A battery pack hangs upside down from a flat plate in a travelling robot, and something must carry it from below. The pack is 74 mm long, 38 mm deep and 68 mm high, its lower edges are rounded by 2 mm, and it weighs 0.39 kg; a foam pad, 2 mm thick when squeezed, lies between it and the plate. Two M4 studs point down from the plate, 46.5 mm to each side of the pack's middle along its length. A box wall stands 26 mm in front of the pack's middle, and a circuit board begins 31 mm behind it. The pack must not slide when the robot bumps into its end stops, and must come out downward with simple hand tools. Ten sets a year.

The holder has to lift the pack against its pad and stop it sideways in both directions. One piece of 1.5 mm 5052 sheet does this: a hat-shaped strap 32 mm wide, with a lip at front and back.

From the floor to the top of its feet it measures 70 mm, the pack's 68 plus the pad's 2, so tightening the nuts squeezes the pad by the right amount. The walls and the lips each leave 0.5 mm beside the pack. The lips are 30 mm wide and rise 14 mm, enough to catch the pack's foot. They reach 21 mm from its middle, clear of the wall and the board.

The feet have 4.5 mm holes for the M4 studs, so two nuts release everything. The blank is a laser-cut cross, bent with a 1.5 mm inner radius: feet first, then lips, then walls, while the tool still has access.

The model, in build123d:

```python
"""Battery strap. A hat under the battery, with a lip at front and back; the battery stands on z = 0."""

from build123d import *

SIDES = (-1, 1)
CLEAR = {2.5: 2.7, 3: 3.4, 4: 4.5, 5: 5.5}
BATTERY = (74, 38, 68)
PAD_FITTED = 2
STRAP_T, STRAP_R, STRAP_W, STRAP_PLAY, STRAP_FOOT, STRAP_HOLE, STRAP_LIP = 1.5, 1.5, 32, 0.5, 52, 46.5, (30, 14)
STRAP_H = BATTERY[2] + PAD_FITTED
STRAP_WALL = BATTERY[0] / 2 + STRAP_PLAY + STRAP_T / 2  # middle of the sheet
STRAP_SIDE = BATTERY[1] / 2 + STRAP_PLAY + STRAP_T / 2

floor, foot, radius = -STRAP_T / 2, STRAP_H - STRAP_T / 2, STRAP_R + STRAP_T / 2
with BuildPart() as strap:
    with BuildSketch(Plane.XZ):
        with BuildLine():
            FilletPolyline((-STRAP_FOOT, foot), (-STRAP_WALL, foot), (-STRAP_WALL, floor), (STRAP_WALL, floor), (STRAP_WALL, foot), (STRAP_FOOT, foot), radius=radius)
        trace(line_width=STRAP_T)
    extrude(amount=STRAP_W / 2, both=True)
    with BuildSketch(Plane.YZ):
        with BuildLine():
            FilletPolyline((-STRAP_SIDE, STRAP_LIP[1]), (-STRAP_SIDE, floor), (STRAP_SIDE, floor), (STRAP_SIDE, STRAP_LIP[1]), radius=radius)
        trace(line_width=STRAP_T)
    extrude(amount=STRAP_LIP[0] / 2, both=True)
    with Locations(*[(side * STRAP_HOLE, 0, STRAP_H) for side in SIDES]):
        Hole(CLEAR[4] / 2, STRAP_T)

result = strap.part
```
